- Body of an electric linear actuator. A piston slides inside it, and it joins a front cap to a rear bearing block, 342 mm apart.
- Datum: rear face and centreline; x to the right seen from the front.
- Piston: two plastic rings of 39.94 mm, up to 225 N sideways, 250 mm/s.
- Cap and block: 53 mm square, with spigots 39.96 mm in diameter and 5 mm long. At each end four M6 screws on a 38 mm square enter up to 13.5 mm, and a 3 mm dowel at (8, -22.5) enters 4 mm.
- Three switches, 4.2 mm round and 22 mm long, lie along the left side, centred 65, 67 and 330 mm from the datum. They must go in with both ends closed.
- A grease nipple inside faces left at 23 mm. The nozzle is 10 mm; an M12 x 1.5 plug closes the way.
- Axial load 1,500 N. Dry, dusty air.
- Width at most 60 mm, between guides.
- 400 a year.

The switches need long undercut slots and the piston a long true bore. Cutting slots 342 mm long in 400 bodies a year is slow, so I have a 6063-T6 profile extruded, 137 m a year, with two slots in each face.

Each slot has a 4.4 mm round root for the 4.2 mm switch and a 3.6 mm neck that keeps it in. Two windows, 6 x 30 mm, open the left slots at 170 mm, so that a 22 mm switch drops in with the ends closed.

The bore is honed to 40 H8, giving the rings 0.06 mm of play at least. Both spigots centre in it too, so the dowel holes are 3.1 mm and only set the angle. Each mouth opens to 41 mm over 1 mm, to lead the rings in.

A 53 mm square matches the neighbours and leaves 6.5 mm of wall at mid-face. The M6 threads are 16 mm deep. The grease port is threaded M12, which lets the 10 mm nozzle through.

CAD program (CadQuery, mm):

```python
"""Barrel."""

import math
import cadquery as cq

SPARE = 5  # from each end of the stroke to its buffer
LEAD_IN = 0.5
POINT = 118  # drill point
PITCH = {2: 0.4, 2.5: 0.45, 3: 0.5, 4: 0.7, 5: 0.8, 6: 1, 8: 1.25, 12: 1.5}  # M12 is the fine thread
TAP_DRILL = {2.5: 2.05, 3: 2.5, 4: 3.3, 5: 4.2, 6: 5, 8: 6.8, 12: 10.5}
RUN_OUT = 2.5  # pitches of drilled hole below a blind thread
DOWEL_DRILL = 2.8
DOWEL_DRILLED = 5.5
DOWEL_SLIP_D = 3.1  # in the barrel, where the spigots centre and the dowels only clock
BARREL_DOWEL = (8, -22.5)
SIDE = 53
TIE_PITCH, TIE_M = 38, 6  # ISO 15552 size 40
TIES = [(x * TIE_PITCH / 2, y * TIE_PITCH / 2) for x, y in ((1, 1), (-1, 1), (-1, -1), (1, -1))]
BARREL_L, BARREL_R = 342, 5
BORE = 40  # honed H8; it guides the piston and centres cap and bearing block
BORE_RAMP, TIE_DEPTH = 1, 16  # length of the lead-in for the wear rings, and of the tie screws' threads
SLOT_PITCH, SLOT_MOUTH, SLOT_NECK = 29, 5, 3.6
SLOT_D, SLOT_BELOW = 4.4, 2.7  # C-slot for 4 mm round switches
ENTRY_W, ENTRY_L, ENTRY_Z = 6, 30, 170  # windows in the left slots, where the switches go in and come out
GREASE_M = 12
PLATE_T = 10
CAP_L = 20
BLOCK_SPIGOT = 5
NUT_FLANGE_T = 10
REAR_BUFFER_SEAT = 1
REAR_BUFFER = (23, 15.5, 9)  # a run at full speed and thrust crushes it about 3 mm, and the nut's screws have 4 mm to the block
Y_CAP = PLATE_T + CAP_L  # rear faces
Y_BARREL = Y_CAP + BARREL_L
Y_REAR_BUFFER = Y_BARREL - BLOCK_SPIGOT + REAR_BUFFER_SEAT
Y_HOME = Y_REAR_BUFFER - REAR_BUFFER[2] - SPARE - NUT_FLANGE_T  # the piston's rear face at home
GREASE_Z = Y_BARREL - Y_HOME - NUT_FLANGE_T / 2


def revolved(outline):
    """A solid of revolution about z, from its (diameter, z) corners."""
    points = [(d / 2, z) for d, z in outline]
    return cq.Workplane("XZ").polyline(points).close().revolve(360, (0, 0, 0), (0, 1, 0))


def placed(tool, plane, at=((0, 0),)):
    return cq.Workplane(plane).pushPoints(at).eachpoint(lambda loc: tool.val().moved(loc), True)


def point_length(d):
    return d / 2 / math.tan(math.radians(POINT / 2))


def drilled_depth(m, depth):
    return round(depth + RUN_OUT * PITCH[m], 1)


def blind(plane, at, d, depth, drill, drilled):
    """Holes into a face: d to depth, then the pilot drill's length and point."""
    cutter = revolved([(0, 0), (d, 0), (d, -depth), (drill, -depth), (drill, -drilled), (0, -drilled - point_length(drill))])
    return placed(cutter, plane, at)


def tapped(plane, at, m, depth):
    return blind(plane, at, m, depth, TAP_DRILL[m], drilled_depth(m, depth))


def dowel_hole(plane, at, reamed, d):
    return blind(plane, [at if plane.zDir.z > 0 else flipped(at)], d, reamed, DOWEL_DRILL, DOWEL_DRILLED)


def flipped(p):
    return (-p[0], p[1])


def front(z):
    return cq.Plane((0, 0, z), (1, 0, 0), (0, 0, 1))


def rear(z):
    return cq.Plane((0, 0, z), (-1, 0, 0), (0, 0, -1))


def left(z, x):
    return cq.Plane((-x, 0, z), (0, 0, 1), (-1, 0, 0))


def barrel_profile():
    """The extrusion: a rounded square with two C-slots in each face."""
    flare = (SLOT_MOUTH - SLOT_NECK) / 2
    centre = SIDE / 2 - SLOT_BELOW
    neck = centre + math.sqrt((SLOT_D / 2) ** 2 - (SLOT_NECK / 2) ** 2)
    slot = (
        cq.Workplane("XY")
        .moveTo(-SLOT_MOUTH / 2, SIDE / 2)
        .lineTo(-SLOT_NECK / 2, SIDE / 2 - flare)
        .lineTo(-SLOT_NECK / 2, neck)
        .threePointArc((0, centre - SLOT_D / 2), (SLOT_NECK / 2, neck))
        .lineTo(SLOT_NECK / 2, SIDE / 2 - flare)
        .lineTo(SLOT_MOUTH / 2, SIDE / 2)
        .close()
        .extrude(BARREL_L)
    )
    profile = cq.Workplane("XY").rect(SIDE, SIDE).extrude(BARREL_L).edges("|Z").fillet(BARREL_R)
    for angle in (0, 90, 180, 270):
        for x in (-SLOT_PITCH / 2, SLOT_PITCH / 2):
            profile = profile.cut(slot.translate((x, 0, 0)).rotate((0, 0, 0), (0, 0, 1), angle))
    return profile


barrel = barrel_profile().cut(cq.Workplane("XY").circle(BORE / 2).extrude(BARREL_L))

ramp = revolved([(0, 0), (BORE + 2 * LEAD_IN, 0), (BORE, -BORE_RAMP), (0, -BORE_RAMP)])
for face in (rear(0), front(BARREL_L)):
    barrel = (
        barrel.cut(placed(ramp, face))
        .cut(tapped(face, TIES, TIE_M, TIE_DEPTH))
        .cut(dowel_hole(face, BARREL_DOWEL, DOWEL_DRILLED - 0.1, DOWEL_SLIP_D))
    )

# faces the nut's grease nipple at home
barrel = barrel.cut(cq.Workplane(left(GREASE_Z, SIDE / 2)).circle(GREASE_M / 2).extrude(-SIDE / 4))

entries = (
    cq.Workplane(left(ENTRY_Z, SIDE / 2))
    .pushPoints([(0, -SLOT_PITCH / 2), (0, SLOT_PITCH / 2)])
    .slot2D(ENTRY_L, ENTRY_W)
    .extrude(-SLOT_BELOW)
)
barrel = barrel.cut(entries)

result = barrel
```
